Design the shell at the very end of a robot arm, between the last joint and a force sensor that carries the tool. 5,000 a year.

Zero is the end face of the joint's rim. The rim is 78.94 mm across and goes back 9 mm from there. It has eight radial M4 threads 4.8 mm back, at 22.5° and every 45°, and at 0° a 3 mm pin, 6 mm back, that stands 2 mm proud. A rubber band, flush at 90 mm and 1.5 mm thick, covers the first 10.85 mm back.

Forward, the sensor's rear side looks at the joint; its front lies at 32.65 mm. It is a disc of 76.54 mm, with eight 3.4 mm holes on a 70 mm circle, at the M4s' angles. A 63 mm tool flange passes out through the front, sealed by a 1.5 mm O-ring in its groove, 1.2 mm of room wanted from a groove floor of 61.2 mm. It must not touch metal. The tool face is at 51.2 mm, and 6 mm of the flange must stay free. An M10 × 0.75 socket with a 12 mm collar goes in at 180°, 12.65 mm forward. Peak load: 54 N m.

All the seats are round and share one axis, so the body is turned from 6061-T6 tube, then milled, drilled and anodised.

Toward the joint it ends in a collar with a 79 mm bore and a 4 mm wall, which slips over the rim and stops on its end face. Eight countersunk M4 screws hold it. At 54 N m each carries 54 / 0.04 / 8 = 170 N. The heads lie below the rubber band, and a 3.2 mm notch finds the pin.

The sensor drops in from the joint's side onto a ledge 12 mm thick, with eight M3 threads, 6 mm deep. The opening in front is 63.6 mm: 0.3 mm clear of the tool flange all round, so only the soft O-ring touches and the sensor reads nearly all of the tool's force. The front ends at 44.7 mm and leaves 6.5 mm of flange free.

A milled flat, 14 mm wide, seats the socket's collar on the round outside.

CAD program (FreeCAD, mm):

```python
"""Tool body. Its axis is z and forward is -z. The brief's zero, the end face of the joint's rim, lies at z = -65.35."""

import math

import FreeCAD as App
import Part
from FreeCAD import Vector

TOOL_OFFSET = 116.55
PITCH = {2: 0.4, 3: 0.5, 4: 0.7, 5: 0.8, 6: 1, 8: 1.25}
CLEARANCE = {2: 2.4, 3: 3.4, 4: 4.5, 5: 5.5, 6: 6.6, 8: 8.5}
BAND = 1.5
COLLAR_LENGTH = 9.5
COLLAR_WALL = 4
COLLAR_SCREW = 4.8
COLLAR_SINK = 8
LEAST_COLLAR_BORE = 38.5  # least radius for cast collars on other parts; this turned one has 39.5
COLLAR_ANGLES = [22.5 + 45 * k for k in range(8)]
NOTCH_WIDTH = 3.2
NOTCH_DEPTH = 5.5
TOOL_SPIGOT_R = 31.5
TOOL_SPIGOT = 6.5
TOOL_SOCKET_AT = -78
TOOL_SOCKET_FACE = 44
TOOL_SOCKET_SPOT = 14
TOOL_SOCKET_THREAD = (10, 0.75)
SENSOR_AT = -98
SENSOR_R = 38.3
SENSOR_BOLT_R = 35
SENSOR_ANGLES = COLLAR_ANGLES

# Joint size 2. Its origin is where the side port (+x) meets the axis; the lid is at +z, the output at -z.
r = 45  # barrel
end = 54.5  # from the origin to the output seam
seam = 10.85

TOOL_SEAM = -end - seam
TOOL_FRONT = TOOL_SPIGOT - TOOL_OFFSET
AXIS = Vector(0, 0, 1)


def tan(degrees):
    return math.tan(math.radians(degrees))


def profile(*points):
    """A closed outline through (r, z) points. A third number chamfers that corner."""
    corners = [Vector(p[0], 0, p[1]) for p in points]
    outline = []
    for i, (p, corner) in enumerate(zip(points, corners)):
        if len(p) == 3:
            for other in (corners[i - 1], corners[(i + 1) % len(corners)]):
                outline.append(corner + (other - corner).normalize() * p[2])
        else:
            outline.append(corner)
    return Part.Face(Part.makePolygon(outline + outline[:1]))


def turned(*points):
    """The solid of revolution of a profile about z."""
    return profile(*points).revolve(Vector(0, 0, 0), AXIS, 360)


def around(shape, angles):
    """Copies of a shape, turned about the z axis."""
    return [shape.rotated(Vector(0, 0, 0), AXIS, a) for a in angles]


def tapped(d, depth):
    """A blind thread along -z, drilled two pitches deeper, with the drill's point beyond that depth."""
    drill_r, drill_depth = (d - PITCH[d]) / 2, depth + 2 * PITCH[d]
    return turned(
        (0, 0), (0, -drill_depth - drill_r / tan(59)), (drill_r, -drill_depth),
        (drill_r, -depth), (d / 2, -depth), (d / 2, 0),
    )


def collar_bore(r):
    return max(r - BAND - COLLAR_WALL, LEAST_COLLAR_BORE)


def collar(r, z=0):
    """Outline points of a wrist seam's collar, from its shoulder at z round to the seat inside."""
    return [(r - BAND, z), (r - BAND, z + COLLAR_LENGTH, 0.3), (collar_bore(r), z + COLLAR_LENGTH, 0.5), (collar_bore(r), z)]


def collar_holes(r, z=0):
    """Countersunk screw holes and the index notch of a collar."""
    hole, wall = CLEARANCE[4] / 2, COLLAR_WALL
    screw = turned((0, 0.3), (0, -wall - 1), (hole, -wall - 1), (hole, hole - COLLAR_SINK / 2), (COLLAR_SINK / 2 + 0.3, 0.3))
    screw.Placement = App.Placement(Vector(r - BAND, 0, z + COLLAR_SCREW), App.Rotation(Vector(0, 1, 0), 90))
    notch = Part.makeBox(
        wall + 2, NOTCH_WIDTH, 2 * NOTCH_DEPTH,
        Vector(collar_bore(r) - 1, -NOTCH_WIDTH / 2, z + COLLAR_LENGTH - NOTCH_DEPTH),
    )
    return around(screw, COLLAR_ANGLES) + [notch]


bore = TOOL_SPIGOT_R + 0.3
body = turned(
    (bore, TOOL_FRONT, 0.5), (r, TOOL_FRONT, 2.5), (r, TOOL_SEAM, 0.3), *collar(r, TOOL_SEAM),
    (SENSOR_R, TOOL_SEAM), (SENSOR_R, SENSOR_AT), (bore, SENSOR_AT, 0.3),
)
body = body.cut(collar_holes(r, TOOL_SEAM))

sensor_hole = tapped(3, 6).translated(Vector(SENSOR_BOLT_R, 0, SENSOR_AT))
body = body.cut(around(sensor_hole, SENSOR_ANGLES))

socket_spot = Part.makeBox(
    2, 30, TOOL_SOCKET_SPOT,
    Vector(-TOOL_SOCKET_FACE - 2, -15, TOOL_SOCKET_AT - TOOL_SOCKET_SPOT / 2),
)
socket_hole = Part.makeCylinder(
    TOOL_SOCKET_THREAD[0] / 2, 8, Vector(-TOOL_SOCKET_FACE, 0, TOOL_SOCKET_AT), Vector(1, 0, 0)
)
body = body.cut(socket_spot).cut(socket_hole)

result = body.removeSplitter()
Part.show(result)
```
